- Covers the open pockets in the outer face of a robot's milled thigh, to keep fingers and dirt out.
- Datum: hip centre; y back, z up; the thigh's outer face is a plane at x 42; mm.
- Round recess, Ø119, about y 14, z −170. A reducer, Ø88, stands in its middle and rises past the face.
- Lower pocket: from about y −37 to 43 at z −239, tapering to about −22 to 25 at z −304. Its foot runs out through the knee's arc, inside which the thigh steps back to x 28, and ends at z −328.
- The face ends at the knee, in an arc of radius 46 about y 0, z −350. Its front edge is at y −52 down to z −196, then runs in to about y −27 at z −304; its rear edge is hollowed to radius 96 about y 128, z −296.
- A crank turns over the face, with its underside at x 48.
- No load but a touch. 20 a year, for indoor machines.

The face is flat and the load is nil, so a flat sheet 2 mm thick does, with a plug at its lower end. I have both printed as one piece in PA12, as the plug is too deep to rout from sheet, and glue it on with epoxy, on roughened faces. That brings its outer side to x 44 and leaves 4 mm under the crank.

Round the reducer the sheet has a radius of 62 mm, which laps the edge of the Ø119 recess by 2.5 mm for the glue. The hole is 88.6 mm, 0.3 mm clear of the reducer all round, so the sheet drops over it and is located by it.

The rest of the outline follows the thigh about 2 mm inside its edges, so that a small error in placing does not leave the sheet overhanging. The lower end stops at z −303, just above the knee's arc. One sheet covers both pockets, which leaves no joint between them to line up.

The sheet alone does not close the lower pocket's foot. Under its end the pocket would stay open to the knee, 47 mm wide and 14 mm high between x 28 and 42, which would let a finger in beside moving parts. The foot also runs right through the thigh: the pocket goes down to x −33, and inside the knee's arc the thigh ends at x −28.

So a plug under the sheet's end closes the foot. A wall along the knee's arc, at least 3.5 mm thick, runs from the sheet down to x −32, 1 mm short of the pocket's floor. Two flaps, 2.5 mm thick, hang from it to z −327.5 and close the foot on both sides of the thigh. The plug has about 0.5 mm of play to the pocket's walls, so it slides in with the sheet. It stays 0.5 mm behind the arc and 1 mm behind the thigh's sides, clear of what turns there.

The plug makes the sheet handed. The model is the left leg's, and ten of the 20 a year are printed as its mirror image.

The part in FreeCAD (millimetres):

```python
"""Thigh inlay."""

import math
import FreeCAD as App
import Part
from FreeCAD import Vector

KNEE_DRIVE = (14, -170)
GEAR_D = 88
X = Vector(1, 0, 0)


def lobes(x, *circles):
    """A belt drawn anticlockwise round circles (y, z, r) at x; a negative r is a hollow, 0 a corner."""
    headings = [math.atan2(b[1] - a[1], b[0] - a[0]) - math.asin((b[2] - a[2]) / math.dist(a[:2], b[:2]))
                for a, b in zip(circles, circles[1:] + circles[:1])]
    runs = []
    for (u, v, r), arrive, leave in zip(circles, headings[-1:] + headings[:-1], headings):
        turn = (leave - arrive) % math.tau if r > 0 else -((arrive - leave) % math.tau)
        runs.append([Vector(x, u + r * math.sin(arrive + turn * f), v - r * math.cos(arrive + turn * f))
                     for f in ((0, 0.5, 1) if r else (0,))])

    edges = []
    for run, following in zip(runs, runs[1:] + runs[:1]):
        if len(run) == 3:
            edges.append(Part.Arc(*run).toShape())
        if (run[-1] - following[0]).Length > 1e-5:
            edges.append(Part.LineSegment(run[-1], following[0]).toShape())
    return Part.Face(Part.Wire(edges))


def bore(d, start, end, y, z):
    return Part.makeCylinder(d / 2, end - start, Vector(start, y, z), X)


def make_thigh_inlay():
    """It covers the thigh's pockets. y and z are from the hip centre; x = 0 is the middle of the sheet, which lies at x 43 from there."""
    sheet = lobes(-1, (*KNEE_DRIVE, 62), (-42, -198, 7.5), (-18.5, -294, 9), (20, -294, 9), (128, -296, -98)).extrude(X * 2)
    sheet = sheet.cut(bore(GEAR_D + 0.6, -2, 2, *KNEE_DRIVE))

    # a plug for the lower pocket's foot
    plug = lobes(-75, (-11.5, -319.5, 8), (15.4, -319.5, 8), (25.5, -300, 0), (-22.1, -300, 0)).extrude(X * 74)
    for start, end in ((-76, -70), (-67.5, -18.5), (-16, 0)):
        plug = plug.cut(bore(93, start, end, 0, -350))  # leaves a wall along the knee's arc, and a flap behind each side of the thigh

    return sheet.fuse(plug).removeSplitter()


result = make_thigh_inlay()
Part.show(result)
```
